- Closes the battery bay in the underside of a robotic mower and carries the 0.64 kg pack. The owner opens it with a screwdriver.
- Datum: centre of the bay's opening, level with its rim; z up, mm.
- Opening: 82 (x) by 126 (y), corner radius 7. The rim is 2.8 wide.
- Screw bosses: (±25, ±75.5), faces at z 0, for 4.2 thread-forming screws. There are none along the two long sides.
- Pack: 76 x 120, underside at z 0. Guide ribs inside the bay begin at z 15.
- Foam ring: 4 thick, 92 x 136 outside, 81.4 x 125.4 inside; it wants about a third of squeeze.
- The ground is at z −40, and 28 must stay free, screw heads included.
- Wet grass, splashes and stones from below.

The long sides have no screws, so the hatch must be stiff enough to hold its foam there. A lip rises 16.6 mm from the plate, right round, and acts as an edge beam. It reaches 14 mm into the bay, 1 mm short of the guide ribs. At its root it is 2.1 mm thick, with 0.5 mm to the bay's wall and 0.4 mm to the pack.

Four round pads meet the screw bosses and hold the plate 2.6 mm below the rim. The foam goes from 4 to 2.6 mm, a squeeze of 35%, however hard the owner tightens. Three cross ribs of the same height carry the pack.

The plate is 3 mm thick, so its underside is 34 mm above the ground, and the screw heads still leave about 31. Glass-filled polypropylene suits wet grass and knocks, and moulding gives lip, ribs and pads in one piece.

The part in CadQuery (millimetres):

```python
"""Battery hatch. z counts from the ground; the brief's datum lies at (42, 0, 40) here."""

import math
import cadquery as cq

SLIGHT = math.tan(math.radians(0.55))  # mould draft on ribs, bosses and bores
CLEAR = {2.2: 2.5, 2.9: 3.3, 3.5: 3.9, 4.2: 4.7}
BAY_X = 42
BAY_L = 82
BAY_W = 126
BAY_R = 7
BAY_Z = 40
HATCH_SCREWS = [(BAY_X + s * 25, t * (BAY_W / 2 + 12.5)) for s in (-1, 1) for t in (-1, 1)]
HATCH_GAP = 2.6
HATCH_T = 3
HATCH_LIP = 14


def oblong(grow):
    """The rounded rectangle of the bay, grown outward."""
    return cq.Sketch().rect(BAY_L + 2 * grow, BAY_W + 2 * grow).vertices().fillet(BAY_R + grow).reset()


def prism(z0, z1, grow, draft):
    """The bay's plan raised from z0 to z1; it narrows by draft for each mm on the way."""
    height = z1 - z0
    return (
        cq.Workplane("XY", origin=(BAY_X, 0, z0))
        .placeSketch(oblong(grow), oblong(grow - draft * height).moved(cq.Location((0, 0, height))))
        .loft(ruled=True)
    )


def rib(y, length, t, z0, z1):
    """A drafted rib along x, t thick at z0."""
    inset = 2 * SLIGHT * (z1 - z0)
    return (
        cq.Workplane("XY", origin=(BAY_X, y, z0))
        .rect(length, t)
        .workplane(offset=z1 - z0)
        .rect(length - inset, t - inset)
        .loft(ruled=True)
    )


top = BAY_Z - HATCH_GAP

# plate with its screw ears
hatch = (
    cq.Workplane("XY", origin=(BAY_X, 0, top - HATCH_T))
    .rect(BAY_L + 10, BAY_W + 10)
    .extrude(HATCH_T)
    .edges("|Z")
    .fillet(BAY_R + 5)
)
ears = (
    cq.Workplane("XY", origin=(0, 0, top - HATCH_T))
    .pushPoints([(x, math.copysign(abs(y) - 5.5, y)) for x, y in HATCH_SCREWS])
    .rect(13, 24)
    .extrude(HATCH_T)
    .edges("|Z")
    .fillet(6)
)
bosses = (
    cq.Workplane("XY", origin=(0, 0, top - 1))
    .pushPoints(HATCH_SCREWS)
    .circle(9 / 2)
    .extrude(HATCH_GAP + 1)
)
hatch = hatch.union(ears).union(bosses)

# lip
lip = prism(top, BAY_Z + HATCH_LIP, -0.5, SLIGHT).cut(prism(top, BAY_Z + HATCH_LIP, -2.6, -SLIGHT))
hatch = hatch.union(lip.faces(">Z").edges().chamfer(0.5))

# ribs
for y in (-40, 0, 40):
    hatch = hatch.union(rib(y, BAY_L - 3, 2, top - 1, BAY_Z))

# screw holes
holes = (
    cq.Workplane("XY", origin=(0, 0, top - HATCH_T))
    .pushPoints(HATCH_SCREWS)
    .circle(CLEAR[4.2] / 2)
    .extrude(HATCH_T + HATCH_GAP)
)
result = hatch.cut(holes)
```
